- Closes the top of a red test knob on a heating valve and hides the stem end. Wanted: 100,000 a year, in the knob's colour and flush with its top.
- Datum: centre of the floor of the knob's recess, z up.
- Recess: 18.7 mm across, 5 mm deep.
- Four catches, each 4 mm wide, stand in to 18 mm diameter. Their undersides are at z = 1.85, and their tops slope over the upper 1.5 mm.
- Below: a 4 mm stem that rises to z = 3.5 when the valve blows, with a retainer 11.5 mm across that rises to z = 2.3. Neither may strike the cap.
- Pressed in once by hand or with a small press; not meant to come out.
- Room air, warm from the boiler.

This is a shallow cup, open downward: 17.9 mm across, 5 mm tall, with walls and roof of 0.8 mm. The roof's underside is at 4.2 mm, so the rising stem stays 0.7 mm clear.

A bead round the skirt reaches 18.6 mm and hooks 0.3 mm under each catch. It has a flat upper face, which holds, and a lower face that slopes over 0.8 mm, which leads in. The bead's top is at 1.6 mm and leaves 0.25 mm under the catches, so it is sure to click past.

The skirt has to give as the bead passes, hence the thin wall and a bead near the open edge. I estimate 85 N to press it in, still to be tested.

It is moulded in the same red PA6 as the knob. The mould parts at the crest of the bead, so the bead is no undercut.

The part in CadQuery (millimetres):

```python
"""Knob cap."""

from math import radians, tan
import cadquery as cq

DRAFT = tan(radians(0.6))  # of the mouldings
PLUG_D = 18
PLUG_H = 5
PLUG_WALL = 0.8
BEAD = 0.35
BEAD_Z = 1.6

r, lean = PLUG_D / 2 - 0.05, DRAFT * PLUG_H
cap = (
    cq.Workplane("XZ")
    .polyline([
        (r - lean, PLUG_H),
        (r, BEAD_Z),
        (r + BEAD, BEAD_Z),
        (r + BEAD, BEAD_Z / 2),
        (r, 0),
        (r - PLUG_WALL, 0),
        (r - PLUG_WALL - lean, PLUG_H - PLUG_WALL),
        (0, PLUG_H - PLUG_WALL),
        (0, PLUG_H),
    ])
    .close()
    .revolve(360, (0, 0), (0, 1))
    .edges("%CIRCLE")
    .edges(cq.selectors.NearestToPointSelector((0, 0, PLUG_H - PLUG_WALL)))
    .fillet(0.4)
)

result = cap
```
